This is the latch that keeps a pump's hinged block shut. Datum: its pivot centre in the block, x outward, y up.

The pivot pin is 3.45 mm, with 3.2 mm of length free for this part. A fixed 3 mm catch pin sits at (0.3, -13.2) when shut. A squeezed tube pushes the block up, which loads the latch with up to 50 N against that pin. It must not slip off by itself at a friction of 0.15, and it must snap shut as the block closes. The block can be pressed a further 0.7 mm down.

A coil spring of 5 mm bore pushes outward with 3.5 N at (-1.8, 26.2) and needs holding at that end. Above y = 19.3 the block's wall, its inner face at x = 2, limits the swing. The head's lower edge is at y = -24.3; a gloved finger pulls below it. Ethanol wipes. 10,000 a year.

All the functions lie in one plane, so a flat blank of 3 mm stainless 304 does the job, tumbled to take off the edges. The pivot hole, 3.5 mm, is reamed for a free fit.

The hook's face is undercut by 14 degrees. Friction of 0.15 corresponds to 8.5, so the load pulls the hook further on. The notch is 4.4 mm high, which leaves 1.35 mm above the pin, more than the 0.7 mm of extra travel. Behind the notch the web is 3.3 mm wide. With 50 N acting 3.35 mm off its middle, it sees about 36 MPa.

Below the hook, a long curved edge of 21 mm radius rides over the catch pin as the block closes. The tail runs on to y = -33, so 8.7 mm stands below the head for a finger.

At the top, a tongue of 3.9 x 3 mm measures 4.9 across its corners and fills the spring's bore. A toe beside it rests inside the block's wall.

The model, in CadQuery:

```python
"""Lever."""

from math import cos, hypot, radians, sqrt, tan
import cadquery as cq

SIDE = 57
PLAY = 0.2
PIN_D = 3
CATCH = (24.8, -17.4)
LEG_R = 4
HINGE = (LEG_R - SIDE / 2, -4.2)
PIVOT = (-HINGE[0], HINGE[1])
LEVER_T = 3
LEVER_OUT, LEVER_IN, TAIL_IN, TAIL_END, SHOULDER, EYE_R = 5.3, -1.8, 1.7, -33, 18.7, 3.2
HOOK_RAKE, HOOK_W, RAMP_START, RAMP_R = 14, 4.4, -26, 21  # the rake is steeper than the angle of friction: the load draws the hook home
TOE_OUT, TOE_TOP, SPRING_ARM = 1.9, 29.6, 26.2
TONGUE_L, TONGUE_W, TONGUE_TIP = 5, 3.9, 2  # it fills the spring's bore and keeps the spring captive
PIVOT_D = 3.5

pin_x, pin_y = CATCH[0] - PIVOT[0], CATCH[1] - PIVOT[1]
seat = lambda x: (x, pin_y - PIN_D / 2 / cos(radians(HOOK_RAKE)) - (x - pin_x) * tan(radians(HOOK_RAKE)))
throat, tip, back = pin_x + PIN_D / 2 + PLAY, LEVER_IN - TONGUE_L, SPRING_ARM + TONGUE_W / 2

# middle of the ramp's arc, which is hollowed into the lever
hook_x, hook_y = seat(LEVER_IN)
dx, dy = TAIL_IN - hook_x, RAMP_START - hook_y
chord = hypot(dx, dy)
sagitta = RAMP_R - sqrt(RAMP_R**2 - (chord / 2) ** 2)
ramp_mid = (hook_x + dx / 2 - sagitta * dy / chord, hook_y + dy / 2 + sagitta * dx / chord)

lever = (
    cq.Workplane("XY")
    .polyline([
        (TAIL_IN, RAMP_START), (TAIL_IN, TAIL_END), (LEVER_OUT, TAIL_END), (LEVER_OUT, SHOULDER - 1.4), (LEVER_OUT - 1.4, SHOULDER),
        (TOE_OUT, SHOULDER), (TOE_OUT, TOE_TOP), (LEVER_IN, TOE_TOP),  # the toe rests inside the block's wall
        (LEVER_IN, back), (tip, back), (tip, back - TONGUE_TIP), (LEVER_IN, back - TONGUE_W),  # the spring's tongue
        (LEVER_IN, seat(pin_x)[1] + HOOK_W), (throat, seat(pin_x)[1] + HOOK_W), seat(throat), seat(LEVER_IN),
    ])
    .threePointArc(ramp_mid, (TAIL_IN, RAMP_START))  # rides over the catch pin
    .close()
    .extrude(LEVER_T)
)
lever = lever.edges("|Z").filter(lambda e: abs(e.Center().x - throat) < 0.01).fillet(PIN_D / 2)
lever = lever.edges("|Z and <Y").fillet(1.2)
lever = lever.edges("|Z and <X").fillet(0.8)
for corner, radius in ((seat(LEVER_IN), 0.4), ((LEVER_IN, TOE_TOP), 0.5), ((TOE_OUT, TOE_TOP), 2.5)):
    lever = lever.edges("|Z").edges(cq.selectors.NearestToPointSelector((*corner, LEVER_T / 2))).fillet(radius)

lever = (
    lever.union(cq.Workplane("XY").circle(EYE_R).extrude(LEVER_T))
    .cut(cq.Workplane("XY").circle(PIVOT_D / 2).extrude(LEVER_T))
)

result = lever
```
